The rear half of a drone's sealed electronics housing bolts to the frame's front beam and carries 0.8 kg of boards, sensors and cover, at up to 1.8 g. Measured from its centre on the beam's face, four M5 screws in 8 mm steel sleeves sit at x ±106, y 1 and 23 mm. A 196 × 82 mm board stands 24 mm forward on eight screws (±93, −20 and 36; ±28, ±36), and a sensor plate 68 mm forward on four (±36, ±47). A 244 × 142 mm cover, whose rim widens to a flange and a skirt of 252.8 × 150.8 mm inside to go round this half's own flange, closes at 52 mm on a sponge gasket, with eight screws (±46, ±60; ±110, ±42). Three looms enter from below at x −80, 0 and 80, with plugs needing 28, 38 and 28 mm holes; two aerial leads need 8 mm holes at (±92, 52). The barometer inside must feel outside air through a 29 mm stick-on membrane, open over 20 mm. Sun, rain and hosing. 2,000 a year.

ASA keeps its strength in sunlight, and one moulding can hold the walls, the gasket's seat and all twenty screw posts. The walls are 2.5 mm with 1.5° draft. A flange stands out 4 mm round the mouth, so the gasket has a broad seat.

The posts are 7 mm across at the top with 2.3 mm holes for tapping screws. They are cored from behind to about 2 mm of wall, since solid posts up to 68 mm tall would sink and warp.

The frame's screws pass through 8.1 mm holes. Their steel sleeves carry the clamping force, so the plastic can't creep and let them loosen.

Seven 4 mm holes, all within an 18 mm circle, let the air through under the membrane and shield it from a jet. They lie 45 mm below the centre, clear of the beam. The loom holes are in the lower wall, across the mould's pull, so they are drilled afterwards; the rest are moulded.

CAD program (FreeCAD, mm):

```python
"""Head tray."""

import FreeCAD as App
import Part
from FreeCAD import Vector
from math import cos, radians, sin, tan


def polar(radius, angle):
    return radius * cos(radians(angle)), radius * sin(radians(angle))


SIDES = (1, -1)
FRAME_HALF, FRAME_LENGTH, FRAME_SLOPE = 150, 430, 20
REAR_Z = 280
FRONT_Z = REAR_Z + FRAME_LENGTH * sin(radians(FRAME_SLOPE))
CROSS_SHOULDER = 30
SPIGOT_L = 28
SPIGOT_SCREW = 11
CROSS_BEAM_L = 2 * (FRAME_HALF - CROSS_SHOULDER)
GLUE_GAP = 0.1
HEAD_Z, TRAY_W, TRAY_H, TRAY_R, TRAY_DEPTH, TRAY_WALL, TRAY_DRAFT = 415, 244, 142, 24, 52, 2.5, 1.5
RIM_OUT = 4
VENT_Y = -45
VENT_HOLE = 4
VENT_PITCH = 7
VENT_HOLES = [(x, VENT_Y + y) for x, y in ((0, 0), *(polar(VENT_PITCH, 60 * k) for k in range(6)))]
SLEEVE_D = 8
NOSE_SCREWS = [(side * x, sense * y) for x, y in ((46, 60), (110, 42)) for side in SIDES for sense in SIDES]
HUB_Z = 24
HUB_HOLES = [(side * x, y) for side in SIDES for x, y in ((93, -20), (93, 36), (28, -36), (28, 36))]
SENSOR_Z = 68
SENSOR_POSTS = [(x, y) for x in (-36, 36) for y in (-47, 47)]
LOOM_X = (-80, 0, 80)
LOOM_Z = 28
COAX_X = 92
COAX_Y = 52
COAX_HOLE = 8
LOOM_HOLES = (28, 38, 28)


def rounded(width, height, radius, z=0):
    """A rounded rectangle at height z."""
    x, y = width / 2 - radius, height / 2 - radius
    centres = ((x, y), (-x, y), (-x, -y), (x, -y))
    arcs = [
        Part.makeCircle(radius, Vector(cx, cy, z), Vector(0, 0, 1), 90 * k, 90 * k + 90)
        for k, (cx, cy) in enumerate(centres)
    ]
    edges = []
    for k, arc in enumerate(arcs):
        following = arcs[(k + 1) % 4]
        edges.append(arc)
        edges.append(Part.makeLine(arc.valueAt(arc.LastParameter), following.valueAt(following.FirstParameter)))
    return Part.Wire(edges)


def drafted(width, height, radius, bottom, bevel):
    """A block that narrows from the rim down to its bevelled bottom."""
    inset = (TRAY_DEPTH - bottom) * tan(radians(TRAY_DRAFT))
    block = Part.makeLoft([
        rounded(width - 2 * inset, height - 2 * inset, radius - inset, bottom),
        rounded(width, height, radius, TRAY_DEPTH),
    ], True, True)
    return block.makeChamfer(bevel, [e for e in block.Edges if e.CenterOfMass.z < bottom + 0.01])


def cylinders(d, length, places, z=0):
    """Upright cylinders that start at height z."""
    return [Part.makeCylinder(d / 2, length, Vector(x, y, z)) for x, y in places]


def cones(d, length, places):
    """Upright cones with draft; d is at the bottom."""
    top = d / 2 - length * tan(radians(TRAY_DRAFT))
    # the seams are turned away from the tray's bevels
    return [
        Part.makeCone(d / 2, top, length, Vector(x, y, 0)).rotated(Vector(x, y, 0), Vector(0, 0, 1), 30)
        for x, y in places
    ]


def tray_holes():
    """The loom holes, square to the tray's lower wall."""
    y = -TRAY_H / 2 + (TRAY_DEPTH - LOOM_Z) * tan(radians(TRAY_DRAFT))
    inwards = Vector(0, cos(radians(TRAY_DRAFT)), sin(radians(TRAY_DRAFT)))
    return [Part.makeCylinder(d / 2, 9 + d / 3, Vector(x, y, LOOM_Z), inwards) for x, d in zip(LOOM_X, LOOM_HOLES)]


TRAY_SCREWS = [(side * (CROSS_BEAM_L - SPIGOT_L) / 2, FRONT_Z - HEAD_Z + y) for side in SIDES for y in (-SPIGOT_SCREW, SPIGOT_SCREW)]
TRAY_POSTS = [(HUB_HOLES, HUB_Z), (SENSOR_POSTS, SENSOR_Z), (NOSE_SCREWS, TRAY_DEPTH)]


def post_cores():
    """The posts are cored from behind."""
    cores = []
    for places, top in TRAY_POSTS:
        cores += cones(3 + 2 * top * tan(radians(TRAY_DRAFT)), top - 12, places)
    return cores


def head_rim(out, z=0):
    return rounded(TRAY_W + 2 * out, TRAY_H + 2 * out, TRAY_R + out, z)


def tray_moulding():
    tray = drafted(TRAY_W, TRAY_H, TRAY_R, 0, 6)
    rim = Part.Face(head_rim(RIM_OUT, TRAY_DEPTH - TRAY_WALL)).extrude(Vector(0, 0, TRAY_WALL))
    room = drafted(TRAY_W - 2 * TRAY_WALL, TRAY_H - 2 * TRAY_WALL, TRAY_R - TRAY_WALL, TRAY_WALL, 4.5)
    tray = tray.fuse(rim).removeSplitter().cut(room)

    posts, holes = [], []
    for places, top in TRAY_POSTS:
        posts += cones(7 + 2 * top * tan(radians(TRAY_DRAFT)), top, places)
        holes += cylinders(2.3, 9.5, places, top - 9.5)
    tray = tray.fuse(posts).removeSplitter()

    holes += post_cores()
    holes += cylinders(SLEEVE_D + GLUE_GAP, TRAY_WALL, TRAY_SCREWS)
    holes += cylinders(COAX_HOLE, TRAY_WALL, [(side * COAX_X, COAX_Y) for side in SIDES])
    holes += cones(VENT_HOLE, TRAY_WALL, VENT_HOLES)
    return tray.cut(holes)


result = tray_moulding().cut(tray_holes()).removeSplitter()
Part.show(result)
```
